Upper half of a 47 mm filter housing, inlet up, 20 bar, steamed and baked to 180 °C; 2,000 a year. Zero is the lower half's rim, where this piece lands; up is positive.

- Lower half: 48.2 bore; two opposite notches, 8 wide, 2 deep, square at the floor, their corners at the bore rounded 1.1, to stop rotation. Membrane at -5.5.
- O-ring 42 x 3 on the membrane's rim: 20% squeeze; it must lift out with this piece.
- Clamping nut: 47.3 bore above an M53 x 1.5 thread of 51.4 core, comes down from above, bears at +5 with 3.65 kN.
- Hose fitting on axis: M12 x 1, hexagon from +14 up; round nose seals on a 90° cone, on a 9.7 circle, at +3.85.
- Vent screw, 16 off axis: M7 x 0.5; 5.4 stem with O-ring for a 5.5 bore; 4.8 washer seats at -1; 1.8 stud reaches 0.5 further.
- Snap-in screen: 36.8 x 0.8, barbs to 37.6, underside at -4.8.

Trapped air must reach the vent.

I turn this from 316 bar, with spigot and seal groove in one chucking so that the O-ring sits true to the bore; lugs, channels and vent port follow on the mill.

A 51 flange, 5 thick, lands on the rim and takes the nut. Above it the body is 47, so the nut passes. The 48.1 spigot ends at -3.1, leaving the O-ring 2.4 of height. Below, a 42.6 nose undercut to 39.6 forms half a dovetail; the 42 ring stretches over it and stays. Two lugs, 7.7 wide and 1.8 deep, enter the notches with 0.3 of play.

Inside the nose a 37 lip and 37.8 groove hold the screen's barbs. Eight channels, 5 wide and 1.5 deep, spread the flow, and the pads between them back the screen. A ring gallery is cut 0.4 higher than the channels, so air gathers there. The vent's 2.2 hole opens into it through a 1 mm floor, which is the washer's seat.

CAD program (build123d, mm):

```python
"""Top part."""

from math import radians, tan
from build123d import *

EDGE = 0.2  # break on edges that mate
PLAY = 0.1  # on the diameter of what slides in a sealed bore
MEMBRANE_T = 0.1
SUPPORT_T = 0.4
SEAL_GAP = 2.4
PORT_D, PORT_PITCH, PORT_THREAD, PORT_RELIEF_D, PORT_DEPTH, FLOW_D = 12, 1, 8.2, 12.2, 9.5, 7.5
PORT_CORE = PORT_D - PORT_PITCH
LUG_W = 7.7
LUG_L = 1.8
KEY_ROUND = 1.1
KEY_SPAN = 60
BASE_L = 26
SEAT_Z = 20
BORE_D = 48.2
MEMBRANE_Z = SEAT_Z + SUPPORT_T
TOP_D, TOP_L, TOP_CHAMFER, INLET_Z = 47, 13, 0.5, 14
FLANGE_D, FLANGE_T = 51, 5
NOSE_D, NOSE_L, NOSE_LAND, ROOT_D, ROOT_L = 42.6, 2.2, 0.4, 39.6, 0.9  # half a dovetail, which keeps the stretched O-ring
POCKET_D, CATCH_D, CATCH_W, CATCH_LIP, CATCH_LEAD = 37, 37.8, 0.9, 0.5, 0.35  # the screen's pocket and the groove for its barbs
HUB_D, CHANNEL_W, CHANNEL_COUNT, CHANNEL_Z = 15, 5, 8, -2.4
GALLERY_D, GALLERY_Z = 30, -2  # a ring channel, the highest place of the chamber: the vent opens here
LUG_D = FLANGE_D - 2 * EDGE
SPIGOT_D = BORE_D - PLAY
SPIGOT_L = BASE_L - MEMBRANE_Z - MEMBRANE_T - SEAL_GAP
NOSE_Z = -SPIGOT_L - NOSE_L
CATCH_Z = NOSE_Z + CATCH_LIP
PAD_Z = CATCH_Z + CATCH_W
VENT_OFFSET = 16
VENT_D, VENT_PITCH, VENT_TAPPED, VENT_DRILLED = 7, 0.5, 5.5, 6.3  # M7 x 0.5, full to 4.2 above the tap's lead
VENT_BORE, VENT_DEPTH, VENT_SEAT_HOLE, VENT_LEAD_ANGLE = 5.5, 14, 2.2, 30
VENT_CORE = VENT_D - VENT_PITCH
UP = (Align.CENTER, Align.CENTER, Align.MIN)


def outline(*corners):
    """Half section of a turned piece, from corners (diameter, z)."""
    return Polygon(*[(d / 2, z) for d, z in corners], align=None)


def at(sketch, *corners):
    """The vertices of a half section at corners (diameter, z)."""
    return [sketch.vertices().sort_by_distance((d / 2, z))[0] for d, z in corners]


def port(face, hexagon):
    """Corners of an M12 x 1 port, from its mouth inward. The nipple's round nose seals on the cone, metal to metal."""
    way = 1 if face > hexagon else -1
    steps = [(PORT_D, PORT_THREAD), (PORT_RELIEF_D, PORT_THREAD), (PORT_RELIEF_D, PORT_DEPTH),
             (PORT_CORE, PORT_DEPTH), (FLOW_D, PORT_DEPTH + (PORT_CORE - FLOW_D) / 2)]
    return [(PORT_D + 2 * EDGE, face), (PORT_D, face + way * EDGE)] + [(d, hexagon + way * depth) for d, depth in steps]


def key(width):
    """The spigot's circle with two arms along x, rounded at their roots: the outline of the lugs or of their notches."""
    with BuildSketch() as shape:
        Circle(SPIGOT_D / 2)
        Rectangle(KEY_SPAN, width)
        fillet(shape.vertices().filter_by_position(Axis.X, -SPIGOT_D / 2, SPIGOT_D / 2), KEY_ROUND)
    return shape.sketch


with BuildPart() as top:
    with BuildSketch(Plane.XZ) as half:
        outline((TOP_D, TOP_L), *port(TOP_L, INLET_Z), (FLOW_D, CHANNEL_Z), (HUB_D, CHANNEL_Z), (HUB_D, PAD_Z),
                (CATCH_D, PAD_Z), (CATCH_D, CATCH_Z), (POCKET_D, CATCH_Z), (POCKET_D, NOSE_Z),
                (NOSE_D, NOSE_Z), (NOSE_D, NOSE_Z + NOSE_LAND), (ROOT_D, -SPIGOT_L - ROOT_L), (ROOT_D, -SPIGOT_L),
                (SPIGOT_D, -SPIGOT_L), (SPIGOT_D, -LUG_L), (LUG_D, -LUG_L), (LUG_D, 0), (FLANGE_D, EDGE), (FLANGE_D, FLANGE_T), (TOP_D, FLANGE_T))
        chamfer(at(half, (POCKET_D, NOSE_Z)), CATCH_LEAD)
        chamfer(at(half, (TOP_D, TOP_L)), TOP_CHAMFER)
        chamfer(at(half, (NOSE_D, NOSE_Z), (SPIGOT_D, -SPIGOT_L), (LUG_D, -LUG_L), (FLANGE_D, FLANGE_T)), EDGE)
    revolve(axis=Axis.Z)
    with BuildSketch():
        Circle(FLANGE_D / 2)
        add(key(LUG_W), mode=Mode.SUBTRACT)
    extrude(amount=-LUG_L, mode=Mode.SUBTRACT)
    with BuildSketch(Plane.XY.offset(PAD_Z)):
        with PolarLocations(0, CHANNEL_COUNT // 2, angular_range=180):
            Rectangle(GALLERY_D, CHANNEL_W)
    extrude(amount=CHANNEL_Z - PAD_Z, mode=Mode.SUBTRACT)
    with BuildSketch(Plane.XY.offset(PAD_Z)):
        Circle((GALLERY_D + CHANNEL_W) / 2)
        Circle((GALLERY_D - CHANNEL_W) / 2, mode=Mode.SUBTRACT)
    extrude(amount=GALLERY_Z - PAD_Z, mode=Mode.SUBTRACT)
    with Locations((VENT_OFFSET, 0, TOP_L)):
        CounterSinkHole(VENT_D / 2, VENT_D / 2 + EDGE, VENT_TAPPED, 90)
        Hole(VENT_CORE / 2, VENT_DRILLED)
        Hole(VENT_BORE / 2, VENT_DEPTH)
        Hole(VENT_SEAT_HOLE / 2, TOP_L - GALLERY_Z)
    lead = (VENT_CORE - VENT_BORE) / 2 / tan(radians(VENT_LEAD_ANGLE))
    with Locations((VENT_OFFSET, 0, TOP_L - VENT_DRILLED - lead)):
        Cone(VENT_BORE / 2, VENT_CORE / 2, lead, align=UP, mode=Mode.SUBTRACT)

result = top.part
```
